A loading hatch folds down to become a roller bridge for baggage. One cross member ties its frame together at the free edge and backs the plastic skin there.

Datum with the hatch shut: the hinge axis; u to the rear, v up, x from the middle.

- Two side levers, 8 thick at x = ±400, offer edges at u = -9 from v = 268 to 304.
- The 2 mm legs of two guide plates meet the same plane at x = ±488 to ±490.
- The last roller reaches forward to u = -6.
- The skin's inner face slopes from u = -9, v = 243 to u = -77, v = 297. Leave at least 5 mm to it for a joint.
- Nothing above v = 310 or beyond x = ±492.
- A person may lean on the open edge with 500 N.
- Rain, and scuffing by bags. 60 a year.

Rain and scuffing would soon break a paint film here, so the rail is bare 304 stainless, which can also be welded to a stainless frame.

A 30 x 30 x 2 box tube fits the wedge between rollers and skin. Its rear face lies on the levers' edges at u = -9, 3 mm clear of the last roller. Its top is at v = 304, and its rounded lower front corner stays about 8 mm off the sloping skin, which leaves the joint its room.

Leaning on the middle with 500 N bends the 792 mm between the levers by 99 N m. With a section modulus of 1.8 cm³ that is 55 MPa, and the sag is 1 mm.

The length is 980 mm, so that each end comes level with the outside of a guide plate's leg and 2 mm short of the side limit. Two square saw cuts finish it; there are no holes.

The model, in OpenSCAD:

```openscad
// Hatch rail. The origin is the tube's middle, which lies at u = -24, v = 289 from the hinge axis; y runs along u, and z along v.

$fn = 96;

TUBE_R = 4;
SMALL_TUBE = [30, 30, 2];
HATCH_RAIL_X = 490;

module rectangle(w, h, r = 0) {
    offset(r = r)
        square([w - 2 * r, h - 2 * r], center = true);
}

// Box tube (width along y, height along z, wall), centred along x.
module tube(section, length) {
    w = section[0];
    h = section[1];
    wall = section[2];
    rotate([90, 0, 90])
        linear_extrude(length, center = true)
            difference() {
                rectangle(w, h, TUBE_R);
                rectangle(w - 2 * wall, h - 2 * wall, max(TUBE_R - wall, 0));
            }
}

length = 2 * HATCH_RAIL_X;

tube(SMALL_TUBE, length);
```
